Wanted: the piston of a double-acting air cylinder, 10,000 a year. Zero is the front stop; distances run rearward.

- Bore 16 mm, hard anodised. The front stop is a slotted ring, 12.6 to 14.7 mm across; the rear stop is the bore's flat floor at 26.7, with a 0.4 corner radius.
- Stroke 20 mm, +1/0.
- Air enters through 1.2 mm drillings at 0.7 and 25.2. It must get in at both stops, and in use the seal clears both drillings.
- Bought two-way ring, 16 x 11.5 x 1.4 mm.
- Rod: two-flat section 7.95 x 5.95 mm, ending in a shoulder and a 5.025 mm stub, 6.0 long, which is pressed in and riveted out to 7 mm.
- About 2.5 kN at the front stop and 3 kN at the rear (estimates), at 500 mm/s.
- It should start from either stop at 1 bar, against 7 to 10 N of friction.

The stroke fixes the length: 26.7 less 20.2 of travel leaves 6.5 mm. Everything is round but one slot, so it is turned from 6061-T6 bar and chromated. The shoulder's 3 kN on about 17.7 mm² is 170 MPa, under that alloy's 276 MPa yield.

The lands are 15.86 mm across. The ring's groove, 11.5 mm at the root and 1.7 wide, lies 2.4 to 4.1 behind the front face. At the stops that is 1.1 mm from the front drilling and 0.3 mm from the rear one.

Raised pads, 14 mm in front and 13 mm behind, strike the stops and leave room for air around them. The front stop has its own slot; the rear pad would shut air out, and the outer ring alone gives only 6.8 N at 1 bar. A slot 2 wide and 0.5 deep feeds the countersink, which raises that to 12.8 N.

The countersink keeps the rivet head 0.5 mm below the face.

CAD program (FreeCAD, mm):

```python
"""Piston."""

import FreeCAD as App
import Part
from FreeCAD import Vector

BORE = 16
STROKE = 20
STROKE_SPARE = 0.2  # the stroke is sold as 20 +1/0, so it may never come out short
BODY_LENGTH = 23.5 + STROKE
LEAD_IN = 0.3
COVER_T = 5
SPIGOT_LENGTH = 7.8
REAR_WALL = 4
STUB_D = 5
RIVET_D, RIVET_SUNK = 7, 0.5
PISTON_PLAY = 0.14
FRONT_LAND, REAR_LAND = 1.9, 1  # the front one carries the stop pad
PISTON_GROOVE_D, PISTON_GROOVE_W = 11.5, 1.7
FRONT_PAD_D, FRONT_PAD_H = 14, 0.5
REAR_PAD_D = 13  # strikes the rear wall close to its rim
AIR_SLOT_W, AIR_SLOT_DEPTH = 2, RIVET_SUNK  # leads air across the rear pad at its stop
SPIGOT_END_AT = COVER_T + SPIGOT_LENGTH
TRAVEL = STROKE + STROKE_SPARE
PISTON_AT = SPIGOT_END_AT + TRAVEL
FLOOR_AT = BODY_LENGTH - REAR_WALL
PISTON_LENGTH = FLOOR_AT - PISTON_AT
PISTON_GROOVE_Z = FRONT_PAD_H + FRONT_LAND
PISTON_BACK_Z = PISTON_GROOVE_Z + PISTON_GROOVE_W + REAR_LAND


def half_section(*points):
    """A section to revolve about Z, from (diameter, z) points."""
    corners = [Vector(d / 2, 0, z) for d, z in points]
    return Part.Face(Part.makePolygon(corners + corners[:1]))


def piston_outline():
    """(diameter, z) over the piston: front stop pad, the two lands, rear stop pad."""
    d = BORE - PISTON_PLAY
    return [
        (FRONT_PAD_D, 0), (FRONT_PAD_D, FRONT_PAD_H), (d - 2 * LEAD_IN, FRONT_PAD_H), (d, FRONT_PAD_H + LEAD_IN),
        (d, PISTON_BACK_Z - LEAD_IN), (d - 2 * LEAD_IN, PISTON_BACK_Z), (REAR_PAD_D, PISTON_BACK_Z), (REAR_PAD_D, PISTON_LENGTH),
    ]


piston = half_section((0, 0), *piston_outline(), (0, PISTON_LENGTH)).revolve(Vector(0, 0, 0), Vector(0, 0, 1), 360)

groove_at = Vector(0, 0, PISTON_GROOVE_Z)
groove = Part.makeCylinder(BORE / 2, PISTON_GROOVE_W, groove_at).cut(
    Part.makeCylinder(PISTON_GROOVE_D / 2, PISTON_GROOVE_W, groove_at)
)
piston = piston.cut(groove)

# Reamed for the rod's stub, countersunk for its riveted head
sink_d = RIVET_D + 2 * RIVET_SUNK
sink_depth = (sink_d - STUB_D) / 2  # 90 degree countersink
hole = half_section(
    (0, 0), (STUB_D + 2 * LEAD_IN, 0), (STUB_D, LEAD_IN),
    (STUB_D, PISTON_LENGTH - sink_depth), (sink_d, PISTON_LENGTH), (0, PISTON_LENGTH),
).revolve(Vector(0, 0, 0), Vector(0, 0, 1), 360)
piston = piston.cut(hole)

air_slot = Part.makeBox(
    AIR_SLOT_W, BORE, AIR_SLOT_DEPTH,
    Vector(-AIR_SLOT_W / 2, -BORE / 2, PISTON_LENGTH - AIR_SLOT_DEPTH),
)
piston = piston.cut(air_slot)

result = piston
Part.show(result)
```
